- Holds two small rollers that run in a lengthwise groove of a sliding tube, so that a ring round the tube turns it while it slides.
- Rollers: 10 mm in diameter, 7 mm wide, on M3 studs 9 mm long.
- The block sits on a flat of the ring, 8 mm outside the groove's floor. The flat is 34 mm wide. Along the tube it runs 17 mm one way and 19 mm the other from a centre point.
- Holes in the flat let the rollers through, 8 mm either side of that centre along the tube.
- Two M4 threads lie 11 mm either side of the centre, across the tube.
- Each roller is pushed sideways with up to 230 N, about 6.5 mm below the flat.
- 600 a year.

Two rollers push sideways with 460 N at 6.5 mm from the seat, so the block is tipped with 3 N m. The M4 screws stand 22 mm apart in the direction of that push, and resist it with under 140 N each.

The block is a plain milled rectangle, 32 × 30 × 10 mm, with 3 mm corner radii. It leaves 2 mm of the flat free at each side, and 1 and 3 mm at its ends. The 10 mm thickness gives the 9 mm studs their full thread, tapped straight into the aluminium. No nuts are needed on the outside.

All four holes go right through from one face, so one clamping finishes the piece. The rollers are screwed in first, and block and rollers then drop into the ring together. The roller ends stop 0.5 mm above the groove's floor. The surface is black anodised.

CAD program (FreeCAD, mm):

```python
"""Roller block."""

import FreeCAD as App
import Part
from FreeCAD import Vector

BLOCK_ROLLERS, BLOCK_SCREWS, ROLLER_BLOCK = 8, 11, (32, 30, 10)
CLEAR = {3: 3.4, 4: 4.5, 5: 5.5, 6: 6.6, 8: 9, 10: 11, 12: 13, 16: 17}


def both(a, b):
    return [(-a, b), (a, b)]


def bore(shape, d, spots, a, b):
    return shape.cut([Part.makeCylinder(d / 2, b - a, Vector(x, y, a)) for x, y in spots])


high, wide, thick = ROLLER_BLOCK
block = Part.makeBox(high, wide, thick, Vector(-high / 2, -wide / 2, 0))
corners = [e for e in block.Edges if e.BoundBox.ZLength > thick / 2]
block = block.makeFillet(3, corners)
block = bore(block, 3, both(BLOCK_ROLLERS, 0), 0, thick)
block = bore(block, CLEAR[4], [(0, -BLOCK_SCREWS), (0, BLOCK_SCREWS)], 0, thick)

result = block
Part.show(result)
```
